This bearing lets a display hand turn by hand on its stand. The hand's anodised aluminium shaft is 19.92 mm across. The hardened steel socket round it has a 23.00 mm bore, 17 mm deep, below a 26.4 mm counterbore; measure heights from that counterbore's floor. The shaft's shoulder comes down to +1 mm and must never touch the steel. At -17 mm a thrust washer runs on the socket's lower face, and the bearing must stay clear of it.

Turning is slow and occasional, indoors, and nobody will oil it. If all four fingers are pulled at 50 N while someone holds the stand, the joint sees a tilting moment of about 25 N m. We build 120 a year.

Slow turning without oil against anodised aluminium suits acetal, turned and bored from rod.

The bush is pressed in, so its 23.08 mm outside has 0.08 mm of interference. A thin plastic wall passes that on to the bore, so I bore it to 20.08 mm; it closes to about 20.00 and leaves 0.08 mm of play on the shaft.

The body is 16.8 mm long, 0.2 mm short of the washer. That length carries the tilt: 6 x 25,000 / (16.8² x 20) gives about 27 MPa at the ends, which acetal bears for a rare load.

A flange, 26 mm across and 1 mm thick, keeps the shaft's shoulder off the steel. Half-millimetre chamfers lead the bush into its seat and the shaft into the bore.

The part in CadQuery (millimetres):

```python
"""Wrist bush."""

import cadquery as cq

NECK_Z = 60
COLLAR_Z = 78
PLUG_SHAFT_D = 20
WRIST_BUSH_D, WRIST_BUSH_FLANGE_D, WRIST_BUSH_FLANGE = 23, 26, 1


def flanged_profile(bore, outside, length, flange_d, flange, edge):
    """A bush whose flange lies on z = 0 and whose body runs down from it."""
    r0, r1 = bore / 2, outside / 2
    return [(r0, -length), (r1 - edge, -length), (r1, edge - length), (r1, 0), (flange_d / 2, 0), (flange_d / 2, flange), (r0 + edge, flange), (r0, flange - edge)]


WRIST_BUSH_PRESS = 0.08  # the bore closes by as much
WRIST_BUSH_PROFILE = flanged_profile(PLUG_SHAFT_D + WRIST_BUSH_PRESS, WRIST_BUSH_D + WRIST_BUSH_PRESS, COLLAR_Z - WRIST_BUSH_FLANGE - NECK_Z - 0.2, WRIST_BUSH_FLANGE_D, WRIST_BUSH_FLANGE, 0.5)

result = cq.Workplane("XZ").polyline(WRIST_BUSH_PROFILE).close().revolve(360, (0, 0), (0, 1))
```
